Please design the piece that ends a stepper motor's layered stator at the rear. Work from the shaft axis. The rotor is 50 mm across with 50 teeth and must make 200 steps a turn on two phases. It slides in from this side, and a bell then centres in the bore with a 50.17 mm spigot.

Eight coils, 45° apart, are wound in place with 0.67 mm wire. Their openings are 12.5 mm wide and run from 28.75 to 36.75 mm radius, with 0.25 mm film between coil and pole. The outside is 86 mm square, but 10 mm screw heads need a clear way at (34.8, 34.8) in each corner. M4 tie screws pass at (24.5, 39) and its quarter turns. The sheet ahead has eight pegs, 2.02 mm across and 0.25 mm high, at 39.5 mm radius on the coil centrelines. We need 20,000 a year.

The magnetic circuit sets the outline. The 12.5 mm coil opening less two films leaves 12 mm poles, and the iron behind them, 6 mm at the flats, carries half a pole's flux each way. The six teeth of each pole have the rotor's 7.2° pitch. Poles 45° apart then stand 6.25 pitches apart, which gives the 1.8° step.

It is stamped from 0.5 mm M400-50A. The bore is 50.2 mm: 0.1 mm of air round the rotor and 0.03 mm of play on the spigot. Slot mouths of 2.5 mm let the wire in. The corners are cut back with a 7 mm inside radius, which clears the screw heads by 0.3 mm.

Eight 2 mm holes grip the pegs with 0.02 mm of press. The tie-screw holes are 4.5 mm, and four mirrored ones make the outline the same either way up. A 0.3 mm chamfer at the bore's rear edge, ground as the stack is honed, leads the rotor in.

CAD program (build123d, mm):

```python
"""Stator end lamination. The rear sheet; its bore leads the rotor in."""

import math
from build123d import *

FRAME = 86
FLAT = 58  # width of each side between the corner reliefs
EAR_R, RELIEF_R = 4, 7  # the relief clears the head of an M6 cap screw
SHEET = 0.5
TIE_AT, TIE_HOLE = (24.5, 39), 4.5  # one ear of each side takes a screw, like a pinwheel
POLES, POLE_TEETH, ROTOR_TEETH = 8, 6, 50
TOOTH_PITCH = 360 / ROTOR_TEETH
HALF_SLOT = 180 / POLES
ROTOR_D, AIR_GAP, BORE_LEAD_IN = 50, 0.1, 0.3
BORE = ROTOR_D + 2 * AIR_GAP
GULLET_D = 1.9  # the half-round gap between two teeth, which widen toward their roots
POLE_W, SHOE_BACK, YOKE, SLOT_FLOOR, SLOT_MOUTH, SLOT_R = 12, 28.5, 37, 38.2, 2.5, 0.3
DIMPLE_D = 2
STATOR_DIMPLE_R = 39.5


def turned(point, degrees):
    """A point of the section, turned about the shaft."""
    c, s = math.cos(math.radians(degrees)), math.sin(math.radians(degrees))
    return (point[0] * c - point[1] * s, point[0] * s + point[1] * c)


def pattern(point, count, start=0):
    return [turned(point, start + 360 * k / count) for k in range(count)]


TIE_HOLES = pattern(TIE_AT, 4)
SPARE_HOLES = pattern((-TIE_AT[0], TIE_AT[1]), 4)
STATOR_GULLETS = [turned((BORE / 2, 0), 2 * HALF_SLOT * k + TOOTH_PITCH * (n - POLE_TEETH / 2)) for k in range(POLES) for n in range(1, POLE_TEETH)]
STATOR_DIMPLES = pattern((STATOR_DIMPLE_R, 0), POLES)
FRAME_CORNERS = [(*turned(p, 90 * k), r) for k in range(4) for p, r in (((FRAME / 2, FLAT / 2), EAR_R), ((FLAT / 2, FLAT / 2), RELIEF_R), ((FLAT / 2, FRAME / 2), EAR_R))]


def rounded_outline(corners):
    """A polygon of (x, y, radius) corners."""
    with BuildSketch(mode=Mode.PRIVATE) as outline:
        Polygon(*[c[:2] for c in corners], align=None)
        for radius in {c[2] for c in corners} - {0}:
            fillet([v for v in outline.vertices() if any(c[2] == radius and math.dist(c[:2], (v.X, v.Y)) < 1e-6 for c in corners)], radius)
    return outline.sketch


def revolved(corners):
    """A round body about z from its half section: (r, z) or (r, z, radius) corners."""
    with BuildPart(mode=Mode.PRIVATE) as body:
        with BuildSketch(Plane.XZ):
            add(rounded_outline([(*c, 0)[:3] for c in corners]))
        revolve(axis=Axis.Z)
    return body.part


def slot_side(inset, mouth):
    """Corners of one winding slot, inset from the iron, from its mouth round to its mouth."""
    sin, cos = math.sin(math.radians(HALF_SLOT)), math.cos(math.radians(HALF_SLOT))
    shoe, yoke, neck = SHOE_BACK + inset, YOKE - inset, POLE_W / 2 + inset
    half = [(shoe, (shoe * sin - mouth / 2) / cos), (shoe, neck), (yoke, neck), (yoke, (SLOT_FLOOR - inset - yoke * cos) / sin)]
    return half + [turned((x, -y), 2 * HALF_SLOT) for x, y in reversed(half)]


def slot_corners():
    """A winding slot with its mouth, which opens into the bore."""
    mouth = [turned((BORE / 2 - 1, side * SLOT_MOUTH / 2), HALF_SLOT) for side in (1, -1)]
    return [(*p, SLOT_R) for p in slot_side(0, SLOT_MOUTH)] + [(*p, 0) for p in mouth]


def pierced(outline, dimples):
    """The sheet that ends a packet: holes take the last pegs."""
    with BuildPart(mode=Mode.PRIVATE) as sheet:
        extrude(outline, amount=SHEET)
        with Locations(*dimples):
            Hole(DIMPLE_D / 2)
    return sheet.part


def stator_outline():
    """Eight poles of six teeth; each pole stands a quarter of a rotor tooth from the next, which gives 200 steps a turn."""
    with BuildSketch(mode=Mode.PRIVATE) as outline:
        add(rounded_outline(FRAME_CORNERS))
        Circle(BORE / 2, mode=Mode.SUBTRACT)
        with PolarLocations(0, POLES):
            add(rounded_outline(slot_corners()), mode=Mode.SUBTRACT)
        with Locations(*STATOR_GULLETS):
            Circle(GULLET_D / 2, mode=Mode.SUBTRACT)
        with Locations(*TIE_HOLES, *SPARE_HOLES):
            Circle(TIE_HOLE / 2, mode=Mode.SUBTRACT)
    return outline.sketch


with BuildPart() as sheet:
    add(pierced(stator_outline(), STATOR_DIMPLES))
    add(revolved([(0, SHEET), (BORE / 2 + BORE_LEAD_IN, SHEET), (0, SHEET - BORE / 2 - BORE_LEAD_IN)]), mode=Mode.SUBTRACT)

result = sheet.part
```
